We need the upper bearing for the output shaft of a small gearbox. Take the underside of the gearbox's top plate as the datum. The plate is aluminium, 3 mm thick, with an 11 mm hole for this part, which goes in from below before the plate is fitted. The shaft is stainless steel, 7.92 mm across, and ends level with the plate's top, with a 0.5 mm bevel. A cover lies 0.9 mm above the plate. Below, a retaining clip on the shaft comes up to 8.9 mm under the datum, and a gear wheel passes 8 mm from the axis. The shaft's own gear pushes it sideways with 106 N, part of which lands here; there is no thrust. It turns at about 57 rpm, greased once for life, in a sealed case. Plan on 2,000 a year.

An aluminium hole would wear under a steel shaft, so a phosphor bronze bush goes between them. It is turned, reamed and parted from bar in one chucking, which keeps bore and seat on one axis.

The plate alone would give a bearing 3 mm long. A flange 2 mm thick below it lengthens the bore to 5 mm. Even if the whole sideways load fell here, the pressure beside the shaft's bevel would be 106 / (8 x 4.5) ≈ 2.9 MPa. The flange is 13 mm across, 1 mm wider than the hole all round, so it also stops the bush at the right depth. It stays 6.9 mm clear of the clip.

The seat is 11.04 mm, a 0.04 mm press, with a small lead at its upper end to start it straight. It ends flush with the plate, clear of the cover. The bore is 8 mm. That gives 0.08 mm of play, some of which is lost when the bush is pressed in.

The part in build123d (millimetres):

```python
"""Upper bush."""

from build123d import *

TOP_T = 3
SPIGOT_D = 8
TOP_BUSH_D = 11
TOP_BUSH_FLANGE = 13
TOP_BUSH_LIP = 2
BUSH_GRIP = 0.04


def turned(*points, axis=Axis.Z):
    """A round piece from its half section, given as (radius, place along the axis)."""
    with BuildPart() as part:
        with BuildSketch(Plane.XZ):
            Polygon(*(points if axis == Axis.Z else [p[::-1] for p in points]), align=None)
        revolve(axis=axis)
    return part.part


bore, seat = SPIGOT_D / 2, (TOP_BUSH_D + BUSH_GRIP) / 2

result = turned((bore, -TOP_BUSH_LIP), (TOP_BUSH_FLANGE / 2, -TOP_BUSH_LIP), (TOP_BUSH_FLANGE / 2, 0), (seat, 0), (seat, TOP_T - 0.5), (seat - 0.2, TOP_T), (bore, TOP_T))
```
